Needed: 100,000 closed tube ends a year for oil-filled AC solenoids, each guiding an 18.35 mm armature and leading the magnetic flux into it from a yoke plate that surrounds the tube. Measured outward from the valve housing's end face, the piece is welded at 27 mm to a ring of 22 mm outside and 18.5 mm inside, the armature travels as far as 49.5 mm, a hand-shift pin of 5.95 mm with a 9 mm inner head and an O-ring (3.5 x 1.5 mm, in a 3.6 mm groove at 63 to 65 mm) stops on the end wall at 51 mm and reaches 67.5 mm, the yoke plate (bore 22.1 mm) lies at 42 to 44.7 mm, and the coil's M22 x 1.5 nut has its thread from 55.5 to 66 mm and a 17 mm hole beyond. The coil must slide off over the end, the oil inside reaches 160 bar and 70 °C, and the finished solenoid tube is screwed into the housing with 20 Nm from this end.

A non-magnetic wall here would act as 1.75 mm of air between yoke and armature. The tube is therefore magnetic stainless 430, turned from bar.

With 22 mm outside and 18.5 mm inside, 160 bar gives a hoop stress of 16 × 10.125 / 1.75 = 93 MPa. The bore is reamed together with the welded ring, so the armature crosses no step at the seam. The reamed length ends at 50 mm, 0.5 mm past the armature's farthest point.

The end wall has a 6 mm hole for the hand-shift pin, with a chamfer to lead it and its O-ring in. The hole squeezes the ring's 1.5 mm cord to 1.2 mm, which keeps the oil in. The tube runs on to 68.5 mm, which leaves the pin recessed by 1 mm, out of reach of an accidental push.

The M22 thread is no larger than the tube, so the coil slides over it. A 19.8 mm relief ends the thread. Beyond it, a hexagon of 14 mm across flats takes the socket for 20 Nm, and its 16 mm corners pass through the nut's hole.

The part in build123d (millimetres):

```python
"""Pressure tube. The magnetic part of the tube, with its closed end."""

from build123d import *

POLE_SEAM = 8
TUBE_D = 22
TUBE_BORE = 18.5
TURNED_BORE = 18.2
LEAD_IN = 0.4
GAP_RING_L = 19  # a non-magnetic ring of cold-drawn tube round the working gap
TUBE_SEAM, TUBE_REAMED_TO, TUBE_FLOOR, TUBE_END = POLE_SEAM + GAP_RING_L, 50, 51, 68.5
END_RELIEF_D, END_RELIEF_FROM, END_THREAD_FROM, END_THREAD_TO = 19.8, 53.5, 56, 64
END_TIP_D, END_FLATS, END_BORE = 16, 14, 6
NUT_THREAD_D = 22


def half_section(points):
    """The half section of a round piece, from (diameter, length) points."""
    return Polygon(*[(d / 2, z) for d, z in points], align=None)


END_RELIEF = [(TUBE_D, END_RELIEF_FROM), (END_RELIEF_D, END_RELIEF_FROM), (END_RELIEF_D, END_THREAD_FROM), (NUT_THREAD_D, END_THREAD_FROM)]
END_TIP = [(NUT_THREAD_D, END_THREAD_TO - 1), (NUT_THREAD_D - 2, END_THREAD_TO), (END_TIP_D, END_THREAD_TO),
           (END_TIP_D, TUBE_END - LEAD_IN), (END_TIP_D - 2 * LEAD_IN, TUBE_END)]

with BuildPart() as tube:
    with BuildSketch(Plane.XZ):
        half_section([(TUBE_D, TUBE_SEAM), *END_RELIEF, *END_TIP, (END_BORE, TUBE_END), (END_BORE, TUBE_FLOOR + LEAD_IN),
                      (END_BORE + 2 * LEAD_IN, TUBE_FLOOR), (TURNED_BORE, TUBE_FLOOR), (TURNED_BORE, TUBE_REAMED_TO),
                      (TUBE_BORE, TUBE_REAMED_TO), (TUBE_BORE, TUBE_SEAM)])
    revolve()
    with Locations((0, 0, END_THREAD_TO)), PolarLocations(END_FLATS / 2, 6):  # hexagon for a socket, 20 Nm
        Box(END_TIP_D, END_TIP_D, END_TIP_D, align=(Align.MIN, Align.CENTER, Align.MIN), mode=Mode.SUBTRACT)

result = tube.part
```
